A silencer for the air that leaves a robot vacuum's fan. Datum: the robot's axis and the floor plate; x rearward, z up, mm.
- Fan mouth at y −2, open from x 139 to 156 and from z 27 to 41.5, blowing toward −y.
- Chamber: end wall at y −54.8, inner wall at x 125.2 and 45 high, outer wall of 162.3 inside radius.
- Outlet slots in the outer wall: 2.4 high, at z 19, 26.5, 34 and 41.5, spread from y −52 to 52.
- The air must still get out freely: the fan makes only 3,500 Pa.
- Warm, filtered air. No load but the air stream.
- 50,000 a year.

Open-cell foam lets air through and takes up sound, and a plain block is the cheapest shape to cut from sheet.

The block is 40 wide, 44 high and 10 thick. It stands on the plate, glued down by its foot, so it covers all four rows of slots, the highest of which ends at z 42.7. Its width fits between the fan's mouth and the end wall, with about 7 mm free at the mouth and 5 at the wall.

It stands flat before the curved outer wall. At 10 thick it leaves 2 to 3 mm behind it, so air spreads to every slot it covers, and at least 17 mm before it for the stream from the fan. Its near end starts at x 150, so the outer third of the mouth blows on it from 7 to 8 mm away; that air must turn inward, turn outward to the open slots beyond that end, or pass through the foam, and what this costs the fan is still to be measured. The slots beyond its end stay open, so part of the air and its noise passes by. The corners are cut with a 2 mm radius.

The model, in build123d:

```python
"""Exhaust foam, drawn lying flat: X along its width, Y up, Z through its thickness toward the outer wall. The origin is the middle of its inner face."""

from build123d import *

def oblong(x0, x1, y0, y1, corner=0):
    with BuildSketch() as s:
        with Locations(((x0 + x1) / 2, (y0 + y1) / 2)):
            if corner:
                RectangleRounded(abs(x1 - x0), abs(y1 - y0), corner)
            else:
                Rectangle(abs(x1 - x0), abs(y1 - y0))
    return s.sketch


def tile(w, h, *places, corner=0):
    return merged(oblong(x - w / 2, x + w / 2, y - h / 2, y + h / 2, corner) for x, y in places or [(0, 0)])


def merged(sketches):
    return Sketch() + list(sketches)


def prism(sketch, z0, z1, draft=0, on=Plane.XY):
    """The sketch at z0, drawn out to z1; with draft it narrows on the way."""
    with BuildPart() as p:
        solids = [extrude(f if f.normal_at().Z > 0 else -f, abs(z1 - z0), dir=(0, 0, 1), taper=draft, mode=Mode.PRIVATE) for f in sketch.faces()]
    return [on.location * Pos(0, 0, z0) * (s if z1 > z0 else s.mirror(Plane.XY)) for part in solids for s in part.solids()]


def pad(sketch, z0, z1, draft=0, on=Plane.XY):
    add(prism(sketch, z0, z1, draft, on))


CUT_CORNER = 2
FOAM = (40, 44, 10)

with BuildPart() as p:
    pad(tile(*FOAM[:2], corner=CUT_CORNER), 0, FOAM[2])

result = p.part
```
